Each fork of our pallet truck hangs from a side member that ties it to the back plate and carries the lift linkage. Please design that member; we need 240 a year.

Heights are from the floor with forks down, distances forward from the back plate's front face, where the member is welded on.

- Fork top: 86.
- Cross tube, 60 square, butts against the inner face: 0 to 60 forward, top at 470.
- Crank shaft, 25 diameter: 66 forward, 127 high. It must neither turn nor creep sideways.
- Upper link's boss, with a spigot of 32: 79 forward, 278 high.
- An M8 bolt behind the side cover, screwed into the member and locked by a nut on its outer face: 73 forward, 208 high.
- Two stays for the same cover, 16 round, welded on the outer face: 89 forward, 100 high, and 86 forward, 350 high.

At full load the shaft pulls forward with about 16 kN and the link pushes back with about 5 kN. A link runs close inside, so keep that face flat. Indoor use.

The main forces lie close to one plane, so a flat plate carries them edge-on and needs no bends. I use 12 mm S355, laser cut, because it is welded to fork, back plate and tube.

The shaft decides the thickness: 16,000/(25 x 12) = 53 MPa in its bore, or about 59 with the locking screw's hole taken off. In front of the bore 22.5 mm remain, so tearing out takes 16,000/(2 x 22.5 x 12) = 30 MPa in shear. An M6 thread from the front edge into the bore takes, on one side of the truck, a screw that holds the shaft both ways.

The front edge runs 101 forward. At the link's boss that would leave under 6 mm beside the hole, so the edge swells by 10 there. From 400 high the plate narrows to 66, as only the tube is left to hold. It stands 6 past the tube in front and on top, which gives the weld a ledge.

The shaft's bore is reamed in line with its twin after welding, since the frame moves as it cools.

The part in CadQuery (millimetres):

```python
"""Upright. x runs backward, with the back plate's front face at x = 31; y is 0 in the middle of the thickness; z is the height from the floor."""

import cadquery as cq

SEAM = 0.3  # gap between the edges of a welded seam
FORK_TOP = 86
BACK_X = 45
BACK_T = 12
UPRIGHT_X = -70
UPRIGHT_SWELL = 10
TUBE_TOP = 470
PLATE_T = 12
CRANK_SHAFT, LINK_REAR = (-35, 127), (-48, 278)
SHAFT_D = 25
PIVOT_SPIGOT = 32
COVER_T = 2
POST_BOLT = (-42, 208)

FRAME_X = BACK_X - COVER_T - BACK_T

# x, z and corner radius
rounded = [
    (FRAME_X, TUBE_TOP + 6, 4),
    (-35, TUBE_TOP + 6, 10),
    (UPRIGHT_X, 400, 40),
    *[(UPRIGHT_X - UPRIGHT_SWELL * out, LINK_REAR[1] + z, 20) for out, z in ((0, 45), (1, 20), (1, -20), (0, -45))],
]

part = (
    cq.Workplane("XZ")
    .polyline([(UPRIGHT_X, FORK_TOP), (FRAME_X, FORK_TOP)] + [(x, z) for x, z, _ in rounded])
    .close()
    .moveTo(*CRANK_SHAFT).circle(SHAFT_D / 2)
    .moveTo(*LINK_REAR).circle((PIVOT_SPIGOT + SEAM) / 2)
    .moveTo(*POST_BOLT).circle(8 / 2)
    .extrude(PLATE_T / 2, both=True)
)
for x, z, radius in rounded:
    part = part.edges("|Y").edges(cq.selectors.NearestToPointSelector((x, 0, z))).fillet(radius)

stop_screw = (
    cq.Workplane("YZ", origin=(UPRIGHT_X, 0, CRANK_SHAFT[1]))
    .circle(6 / 2)
    .extrude(CRANK_SHAFT[0] - UPRIGHT_X)
)

result = part.cut(stop_screw)
```
